Forty vacuum sources a year need the outer wall of a water jacket, with water at 6 bar inside and vacuum outside, which makes 7 bar across it. It closes the space between two end pieces, both 62 mm in diameter: the rear one has a 60.5 mm spigot 2 mm long, the front one a 60.5 mm spigot 6 mm long, and their shoulders stand 183 mm apart. The whole passes through a port of 63.7 mm bore, and a water pipe inside the jacket reaches out to a 59 mm diameter.

316L welds helium-tight and stands both water and ultra-high vacuum. The tube is 62 mm outside, flush with the end pieces, so nothing catches in the port. Its 60 mm bore leaves 0.5 mm beside the inner pipe.

Pressure asks little of the 1 mm wall: 0.7 MPa × 30 / 1 = 21 MPa. At the turned ends, where the wall is 0.7 mm, it is 30 MPa.

The work is in those ends. Stock tube isn't round enough for a narrow weld gap, so the lathe faces it to 183 mm and opens both ends to 60.6 mm, which gives 0.1 mm of play on the spigots. These seats are 2.5 and 6.5 mm deep, each 0.5 mm more than its spigot, so the end faces meet the shoulders and the seams close.

The part in FreeCAD (millimetres):

```python
"""Outer tube."""

import FreeCAD as App
import Part
from FreeCAD import Vector

SHROUD_L = 190
SHROUD_D = 62
JACKET_WALL = 1
JACKET_D = SHROUD_D - 2 * JACKET_WALL
OUTER_FIT = 60.6
FIT_RUNOUT = 0.5
REAR_T = 5
BOSS_H = 2
MOUTH_T = 2
MOUTH_SPIGOT = 6
JACKET_L = SHROUD_L - REAR_T - MOUTH_T

tube = Part.makeCylinder(SHROUD_D / 2, JACKET_L)
tube = tube.cut(Part.makeCylinder(JACKET_D / 2, JACKET_L))

rear_depth = BOSS_H + FIT_RUNOUT
mouth_depth = MOUTH_SPIGOT + FIT_RUNOUT
for z, depth in [(0, rear_depth), (JACKET_L - mouth_depth, mouth_depth)]:
    tube = tube.cut(Part.makeCylinder(OUTER_FIT / 2, depth, Vector(0, 0, z)))

result = tube.removeSplitter()
Part.show(result)
```
